A range sensor sits in a hollow in the right flank of a cleaning robot. We need a dark cover over it that also forms a slanting ridge along the hollow's rear wall.

Datum on the hollow's flat floor: x forward, y up, z outward. The sensor's datum is at (-46, -32). Its body is 30 × 18 mm and 13 mm high, turned 45 degrees, and it looks forward and down along the flank. The rear wall's foot runs from (-134, -70) to (10, 27) and leans outward 18 mm in 40. The ridge should run from (-135, -74) to (15, 48). Stay within 50 mm of the floor.

The shell is painted ABS. Expect splashes, wiping and light knocks, but no working load. 1,500 a year.

The fin has to hide the sensor, leave its view open and sit tight on a shaped shell. I mould it in dark ABS, so it needs no paint and can be bonded to a shell of the same plastic, as long as the bond area is masked from the shell's paint.

The pod over the sensor is 16 mm high. With a 2.5 mm wall that leaves 13.5 mm inside, half a millimetre over the sensor. A window in the pod's forward, lower slope clears the beam. It widens outward, so it draws with the outer half of the mould and needs no slide.

The ridge is a hollow blade 193 mm long and 24 mm wide at its root. Each side leans in 6 mm over 40 mm of height, ample draft. Its crest is an arc of 440 mm radius, 38 mm high in the middle and about 10 mm lower at the ends. The whole underside is cut to the shell's own shape, so the rim meets both the floor and the rear wall for bonding.

CAD program (CadQuery, mm):

```python
"""Right fin."""

import math
import cadquery as cq

SHOULDER_Z, TILT = 1006, 6


def over_top(up):
    return SHOULDER_Z + up / math.cos(math.radians(TILT))


# height, tilt, half width, front, rear, widest, fullness in front and behind
HEM_ROW = (312, 0, 322, -376, 342, -70, 3.2, 3.5)
CHEST_ROW = (615, 0, 306, -361, 338, -30, 3.15, 3.4)
CREASE_ROW = (929, 9, 283, -343, 364, 20, 3.15, 3.7)
SHOULDER_ROW = (over_top(9), TILT, 264, -335, 358, 20, 3.2, 3.7)
HULL = ((HEM_ROW, CHEST_ROW, CREASE_ROW), (CREASE_ROW, SHOULDER_ROW))
SCOOP_OUTLINE = [(-270, 322, 5), (-66, 322, 5), (134, 810, 40), (-10, 907, 10), (-270, 864, 5)]
SCOOP_FLOOR = cq.Plane((262, 0, 880), (-0.02, 1, 0), (1, 0.02, 0.106))
FIN_POD = [(-9, 872, 50), (44, 808, 48), (140, 804, 14), (-14, 936, 14)]
FIN_CREST = ((-15, 928), (135, 806))  # the blade's two ends, on the scoop's lip
FIN_HEIGHT, FIN_ARCH, FIN_ROOT, FIN_TAPER, POD_H, POD_TAPER = 38, 440, 24, 6, 16, 10
FIN_WALL, FIN_SLANT, FIN_EYE = 2.5, 45, (-11, 11, -21.5, -16.5)
FIN_VENT = (46, 848)


def outline(corners, by, height):
    """A wire round the counter-clockwise corners (u, v, radius), moved outward."""
    points, arcs = [cq.Vector(u, v, 0) for u, v, _ in corners], []
    up = cq.Vector(0, 0, 1)
    for k, p in enumerate(points):
        r = corners[k][2]
        a = (p - points[k - 1]).normalized().cross(up)
        b = (points[(k + 1) % len(points)] - p).normalized().cross(up)
        center = p - (a + b) * (r / (1 + a.dot(b)))
        arcs.append([center + way * (r + by) for way in (a, (a + b).normalized(), b)])
    path = cq.Workplane("XY", origin=(0, 0, height)).moveTo(arcs[-1][2].x, arcs[-1][2].y)
    for start, middle, end in arcs:
        path = path.lineTo(start.x, start.y).threePointArc((middle.x, middle.y), (end.x, end.y))
    return path.close().val()


def oblong(u0, u1, v0, v1, r):
    return [(u0, v0, r), (u1, v0, r), (u1, v1, r), (u0, v1, r)]


def on_floor(corners):
    """Corners (y, z, radius) as seen from the scoop's floor."""
    return [(y, z - SCOOP_FLOOR.origin.z, r) for y, z, r in corners]


def blended(corners, z0, by0, z1, by1):
    """A straight-sided solid between two sizes of an outline."""
    return cq.Workplane(obj=cq.Solid.makeLoft([outline(corners, by0, z0), outline(corners, by1, z1)], True))


def plan(row):
    """A row's closed outline; it starts at the tail."""
    height, tilt, half, front, rear, widest, full_front, full_rear = row
    left, slope = [], math.tan(math.radians(tilt))
    for k in range(25):
        angle = math.radians(7.5 * k)
        depth, n = (widest - front, full_front) if k < 12 else (rear - widest, full_rear)
        u, v = math.sin(angle), -math.cos(angle)
        size = (abs(u) ** n + abs(v) ** n) ** (1 / n)
        left.append((half * u / size, widest + depth * v / size))
    points = [
        cq.Vector(s * x, y, height + slope * y)
        for s, side in ((1, left[:0:-1]), (-1, left[:-1]))
        for x, y in side
    ]
    edge = cq.Edge.makeSpline(points, periodic=True, parameters=list(range(len(points) + 1)))
    return cq.Wire.assembleEdges([edge])


def hull():
    """A solid through bands of rows."""
    faces = [cq.Face.makeFromWires(plan(row)) for row in (HULL[0][0], HULL[-1][-1])]
    for rows in HULL:
        band = cq.Solid.makeLoft([plan(row) for row in rows])
        faces += [face for face in band.Faces() if face.geomType() == "BSPLINE"]
    return cq.Solid.makeSolid(cq.Shell.makeShell(faces)).fix()


def scoop():
    """The hollow in each side, which runs out toward the front."""
    return blended(on_floor(SCOOP_OUTLINE), 0, 0, 40, 18)


def fin_body(wall=0.0):
    """A low pod over the side sensor, and behind it a blade with an arched crest."""
    (y0, z0), (y1, z1) = FIN_CREST
    length = math.hypot(y1 - y0, z1 - z0)
    blade = oblong(-length / 2, length / 2, -FIN_ROOT / 2, FIN_ROOT / 2, FIN_ROOT / 2 - 1)
    arch = (
        cq.Workplane("XZ", origin=(0, FIN_ROOT, FIN_HEIGHT - FIN_ARCH))
        .circle(FIN_ARCH - wall)
        .extrude(2 * FIN_ROOT)
    )
    pod = blended(on_floor(FIN_POD), -1, -1.2 * wall, POD_H - wall, -POD_TAPER - 0.6 * wall)
    return (
        blended(blade, -1, -wall, FIN_HEIGHT + 1, -FIN_TAPER - wall)
        .intersect(arch)
        .rotate((0, 0, 0), (0, 0, 1), math.degrees(math.atan2(z1 - z0, y1 - y0)))
        .translate(((y0 + y1) / 2, (z0 + z1) / 2 - SCOOP_FLOOR.origin.z, 0))
        .union(pod)
    )


def under_fin():
    """The side shell's body, as the fin sees it."""
    return cq.Workplane(obj=SCOOP_FLOOR.toLocalCoords(hull())).cut(scoop())


def fin_eye():  # the side sensor looks out here
    return (
        blended(oblong(*FIN_EYE, 2), 1, 0, POD_H + 1, 3)
        .rotate((0, 0, 0), (0, 0, 1), -FIN_SLANT)
        .translate((FIN_VENT[0], FIN_VENT[1] - SCOOP_FLOOR.origin.z, 0))
    )


def make_left_fin():
    return fin_body().cut(fin_body(FIN_WALL)).cut(under_fin()).cut(fin_eye())


result = make_left_fin().mirror("YZ")
```
